The thin plastic skins of an aircraft wing bulge in the sun and under suction unless something ties the upper one to the lower. This piece does so along a line 465 mm ahead of the trailing edge, from y 179 to y 955, with y measured from the aircraft's middle and z from the wing's flat underside. The lower skin's inner face is at z 1.5; the upper one's falls from about z 78 at the inner end over 70 at y 510 to 58 at the outer end. Toward the tail the upper skin rises, by 0.08 mm per mm at the inner end and 0.23 at the outer. Ribs 4 mm thick cross at y 300, 510, 728 and 782 and are lowered in from above; each is notched from below, 6.2 mm wide and up to z 11.7, to straddle the web. The skins pull with up to 0.5 N per mm of length and may be 35 K warmer than when they were bonded. 24 a year.

The pull is small: 0.5 N/mm on a 6 mm edge is 0.08 MPa, and 0.31 MPa where two holes 70 mm apart leave only 19 mm of foam between them. Rigid core foam, good for 1 MPa or more, bears that easily, weighs little and gives the skin a broad edge to be bonded to. Plywood would be needlessly heavy. The laser cuts the long tapered outline from sheet. This must be PET foam or another without chlorine: the common PVC foam gives off hydrogen chloride under the laser, which harms lungs and machine.

The web follows the room between the skins, about 76 mm high at the inner end and 56 at the outer. That is the height in the middle of its thickness. The laser cuts the upper edge square, and at that height its rear corner would lie 0.8 mm under the skin at the outer end, which sanding cannot close. So the upper edge is drawn 1 mm higher, and is sanded to the skin's slope.

The ribs come from above, so four slots, 4.2 mm wide, open upward. They stop 10 mm above the lower edge, and the web stays in one piece while the wing is built.

Six round holes lighten it. Each leaves about 10 mm of foam above and below, and stays 30 mm or more clear of the slots, which have already weakened the web.

The part in CadQuery (millimetres):

```python
"""Wing web 1. The ribs drop into its slots; its edges are sanded to the skins' slope. It is drawn lying flat: x runs along the wing from the aircraft's middle, y up from the wing's underside"""

import math
import cadquery as cq

SKIN = 1.5
BOND = 0.1
RIB = 4
WING_ROWS = [(165, 597, 68, 0.33, 11.5), (2300, 408, 36, 0.30, 8.9), (2520, 389, 23, 0.30, 6.2)]
INCIDENCE = 1.7
EDGE = 1.6
ROOT_Y = 175
PANEL_END = 2300
BOOM_Y = 755
BOOM_MOUNT = 50
RIB_STATIONS = [ROOT_Y + RIB / 2, 300, 510, BOOM_Y - (BOOM_MOUNT + RIB) / 2 - BOND, BOOM_Y + (BOOM_MOUNT + RIB) / 2 + BOND, 960, 1293, 1620, 1970]
SPAR_Z = SKIN + BOND
STUB_AT = (-385, 1360)
WEB_T, WEB_SLOT, WEB_HOLES = 6, 10, 70  # thickness; what is left under a rib; pitch of the holes
WEB_SPARE = 1  # added to the upper edge, so that its rear corner too can be sanded to the skin's slope
CHORD = cq.Location((0, 0, EDGE)) * cq.Location((0, 0, 0), (0, 1, 0), INCIDENCE)  # the plane in which the wing's skins meet


def flank(chord, high, crest, slope, sink=0, end=0):
    """One side of an aerofoil whose trailing edge is x = 0, sink under its face: points for a chain of arcs from the nose over the crest, then one straight to end."""
    k, crest = math.tan(math.radians(slope)), crest * chord
    run = 2 * (chord - crest - (high - EDGE) / k)
    curve = [(crest * u * u - chord, high * (1.6 * u - 0.4 * u ** 2 - 0.2 * u ** 4), 2 * crest * u, high * (1.6 - 0.8 * u - 0.8 * u ** 3)) for u in (i / 20 for i in range(21))]
    curve += [(crest - chord + run * u, high - k * run * u * u / 2, 1, -k * u) for u in (i / 10 for i in range(1, 11))]
    return [*((x + sink * dz / math.hypot(dx, dz), z - sink * dx / math.hypot(dx, dz)) for x, z, dx, dz in curve), (end, EDGE - k * end - sink * math.hypot(1, k))]


def tapered(rows, y, outline):
    """The outline at station y, on straight lines between those of the rows."""
    a, b = next((a, b) for a, b in zip(rows, rows[1:]) if y <= b[0] or b is rows[-1])
    return [tuple(u + (v - u) * (y - a[0]) / (b[0] - a[0]) for u, v in zip(p, q)) for p, q in zip(outline(*a[1:]), outline(*b[1:]))]


def wing_top(y, sink=0, end=0):
    return tapered(WING_ROWS, y, lambda *row: flank(*row, sink, end))


def height_at(line, x):
    a, b = next((a, b) for a, b in zip(line, line[1:]) if b[0] >= x)
    return a[1] + (b[1] - a[1]) * (x - a[0]) / (b[0] - a[0])


def wing_height(x, y):
    """How high the room inside the wing is, over its underside."""
    points = [(CHORD * cq.Location((u, 0, v))).toTuple()[0] for u, v in wing_top(y, SKIN + BOND, -5)]
    return height_at([(p[0], p[2]) for p in points], x)


x, start, stop = -465, ROOT_Y + RIB + BOND, 955
ribs = [y for y in RIB_STATIONS if start < y < stop]
top = [(y, wing_height(x, y) + WEB_SPARE) for y in (start, *ribs, stop)]

web = (
    cq.Workplane("XY")
    .polyline([(start, SPAR_Z), (stop, SPAR_Z), *top[::-1]])
    .close()
    .extrude(WEB_T / 2, both=True)
)

slots = (
    cq.Workplane("XY")
    .pushPoints([(y, SPAR_Z + WEB_SLOT + 50) for y in ribs])
    .rect(RIB + 2 * BOND, 100)
    .extrude(WEB_T, both=True)
)
web = web.cut(slots)

for y in range(STUB_AT[1] % WEB_HOLES, PANEL_END, WEB_HOLES):
    if start + 35 < y < stop - 35 and all(abs(y - r) > 35 for r in ribs):
        low, high = SPAR_Z, wing_height(x, y)
        hole = (
            cq.Workplane("XY")
            .center(y, (low + high) / 2)
            .circle(round(high - low - 20) / 2)
            .extrude(WEB_T, both=True)
        )
        web = web.cut(hole)

result = web
```
